Design the bar that stands between each two rollers of a 13-roller bearing, spaces them, and keeps them from falling inward when the shaft is out. Radii are from the bearing's axis.

- Rollers: 18.5 mm in diameter and 18.5 long, centres at radius 44.225 mm, 13.85 degrees to each side of the bar. Play between two bars 0.15 to 0.6 mm; inward drop 0.6 mm at most with the cage centred.
- End rings: 1.5 mm thick, 80.4 mm bore, 99.4 mm outside, inner faces 18.9 mm apart. Each has a slot at radius 44.4 mm, 3.5 mm radially by 2.4, corners R0.3. A 5-degree conical dish, 6.5 mm across, surrounds it on the outer face.
- The bars hold the two rings together for good.
- A bar must not go in back to front; the assembly fixture has a plug that fills the ring's bore.
- Load: the rollers' push only. Oil, 120 °C.
- The plant's strip dies can't squeeze metal thinner.
- 260,000 a year.

The rollers stand 2.67 mm apart. A plain 2.27 mm bar would give 0.4 mm of play, but a drop of 0.84 mm. This one is 3 mm wide, hollowed to 9.45 mm radius around the roller centres, with the same waist and play. Its inner edges leave a 16.4 mm mouth, and the drop is 0.42 mm.

The section is 9.3 mm deep, from radius 40.3 to 49.6, so its shoulders back the end rings almost fully. That puts its middle 0.55 mm outward of the tenons. Turned round, a bar would stand 1.0 mm into the ring's bore and hit the plug.

Tenons fill the slots and are staked into heads of 4.5 by 3.4 mm. Staking needs soft steel, and the light load allows it: DC01.

A slug is blanked from 3 mm strip. Since the strip dies can't squeeze, a separate open die coins the hollows and squeezes the tenons from 3 to 2.3 mm, so that they enter the 2.4 mm slots, which staking then fills. One punch trims the outline.

The part in CadQuery (millimetres):

```python
"""Crossbar. As staked: the tenons fill their slots and the heads lie in the dishes."""

from math import cos, radians, sin, tan
import cadquery as cq

COUNT = 13
UNDER_D = 69.95  # 0.05 of clearance on a hardened shaft track of 69.90, which enters by a lead-in of 15 degrees x 3
ROLLER_D = 18.5
ROLLER_L = 18.5
STEP = 360 / COUNT
PITCH_R = (UNDER_D + ROLLER_D) / 2
CAGE_OD, CAGE_ID = 99.4, 80.4
CAGE_T = 1.5
STAKE_R = 44.4
DISH_D, DISH_SLOPE = 6.5, 5
DISH_DEPTH = DISH_D / 2 * tan(radians(DISH_SLOPE))
SLOT_L, SLOT_W, SLOT_R = 3.5, 2.4, 0.3  # keeps the bar from turning
BAR_T = 3
BAR_INSET = 0.1  # from the bore of the cage rings
BAR_DEPTH = (CAGE_OD - CAGE_ID) / 2 - 2 * BAR_INSET  # the shoulders back the rings out to their rim
BAR_MIDDLE = (CAGE_OD + CAGE_ID) / 4 - STAKE_R  # off the tenons, so a bar put in back to front fouls the fixture's plug
BAR_L = ROLLER_L + 0.4  # between the shoulders
POCKET_D = ROLLER_D + 0.4  # hollow flanks hold the rollers in without a shaft
HEAD_D, HEAD_W, HEAD_EDGE = 4.5, 3.4, 0.2
HEAD_PROUD = 0.3  # above the cage ring


def bar_section(depth=BAR_DEPTH):
    """About the tenon's axis, with +x pointing away from the shaft."""
    half = radians(STEP / 2)
    return (
        cq.Sketch()
        .push([(BAR_MIDDLE, 0)])
        .rect(depth, BAR_T)
        .reset()
        .push([(PITCH_R * cos(half) - STAKE_R, side * PITCH_R * sin(half)) for side in (1, -1)])
        .circle(POCKET_D / 2, mode="s")
        .reset()
    )


face = BAR_L / 2 + CAGE_T
seat, top = face - DISH_DEPTH, face + HEAD_PROUD
rim = seat + HEAD_D / 2 * tan(radians(DISH_SLOPE))

head = (
    cq.Workplane("YZ")
    .polyline([(0, seat), (HEAD_D / 2, rim), (HEAD_D / 2, top), (0, top)])
    .close()
    .revolve(360, (0, 0), (0, 1))
    .intersect(cq.Workplane().box(2 * HEAD_D, HEAD_W, 2 * top))
    .faces(">Z")
    .edges()
    .chamfer(HEAD_EDGE)
)
tenon = (
    cq.Workplane("XY", origin=(0, 0, BAR_L / 2))
    .rect(SLOT_L, SLOT_W)
    .extrude(CAGE_T)
    .edges("|Z")
    .fillet(SLOT_R)
)
end = head.union(tenon)

bar = (
    cq.Workplane("XY", origin=(0, 0, -BAR_L / 2))
    .placeSketch(bar_section())
    .extrude(BAR_L)
    .union(end)
    .union(end.mirror("XY"))
)

result = bar
```
